Design the ring that seals a 6.35 mm steel tube, 230 HV at most, metal to metal in its fitting, and helps to grip it. The fitting's mouth is the datum: from there a seat of 20° half angle narrows from 8 mm to 6.45 mm across, going inward. Behind the mouth, a back ferrule pushes with a nose of 30° half angle, whose tip rests 2.15 mm from the datum, and whose flange starts at 3.5 mm; all of it lies in a 9.9 mm chamber. Together the two ferrules hold 4.7 kN at a 1050 bar proof test. They are set once at assembly, see water, methanol and acetonitrile, and 10,000 of each are needed a year.

The seal and the grip both come from closing the nose onto the tube. The cone has a 15° half angle in the 20° seat, so the nose meets the seat first and is wedged inward, from a 6.42 mm bore to 6.27 mm. Once set, it bears on the seat between 6.9 and 7.6 mm diameter.

The rear has a 45° cup, 8 mm across, for the back ferrule's 30° nose. The cup is the more open of the two, so that nose also closes at its tip. A flat rim 0.5 mm wide surrounds the cup, and the 9 mm outside clears the chamber by 0.45 mm a side.

The material is 316 bar cold-worked to 300 HV or more, harder than the tube and resistant to the solvents. It is turned in one chucking so that bore and cone run true. The nose is left with a land of 0.33 mm, since a sharp edge would fold.

The part in OpenSCAD (millimetres):

```openscad
// Front ferrule. z = 0 is the tube's end, 7.5 mm inward of the fitting's mouth, and +z points inward.

$fn = 96;

CONE = 20;  // half angle of the ferrule seat
TAPER = tan(CONE);
FITTING_MOUTH = -7.5;
SEAT_D = 8;
FERRULE_D = 9;
FERRULE_BORE = 6.42;
CUP_D = 8;
FRONT_SLOPE = tan(15);
// once swaged, the ferrule bears on its seat between these
NOSE_D = 6.9;
BAND_D = 7.6;
BITE_D = 6.27;
BITE_L = 0.2;
BITE_RUNOUT = 0.8;
FRONT_REAR = -10.2;
FRONT_NOSE = FITTING_MOUTH + (SEAT_D - NOSE_D) / 2 / TAPER;
FRONT_BAND = FITTING_MOUTH + (SEAT_D - BAND_D) / 2 / TAPER;
FRONT_CONE_END = FRONT_BAND - (FERRULE_D - BAND_D) / 2 / FRONT_SLOPE;
FRONT_BLANK_NOSE_D = BAND_D - 2 * (FRONT_NOSE - FRONT_BAND) * FRONT_SLOPE;

// A half section about Z, from [diameter, z] corners.
module half_section(points) {
    polygon([for (p = points) [p[0] / 2, p[1]]]);
}

// The corners of a ferrule's nose at z, from the bore outward: closed into the tube, or as turned.
function ferrule_nose(z, blank_d, swaged) =
    swaged
        ? [[FERRULE_BORE, z - BITE_RUNOUT], [BITE_D, z - BITE_L], [BITE_D, z], [NOSE_D, z]]
        : [[FERRULE_BORE, z], [blank_d, z]];

swaged = true;  // as set on the tube; false gives the part to be turned

rotate_extrude()
    half_section(concat(
        ferrule_nose(FRONT_NOSE, FRONT_BLANK_NOSE_D, swaged),
        [
            [BAND_D, FRONT_BAND],
            [FERRULE_D, FRONT_CONE_END],
            [FERRULE_D, FRONT_REAR],
            [CUP_D, FRONT_REAR],
            [FERRULE_BORE, FRONT_REAR + (CUP_D - FERRULE_BORE) / 2]
        ]
    ));
```
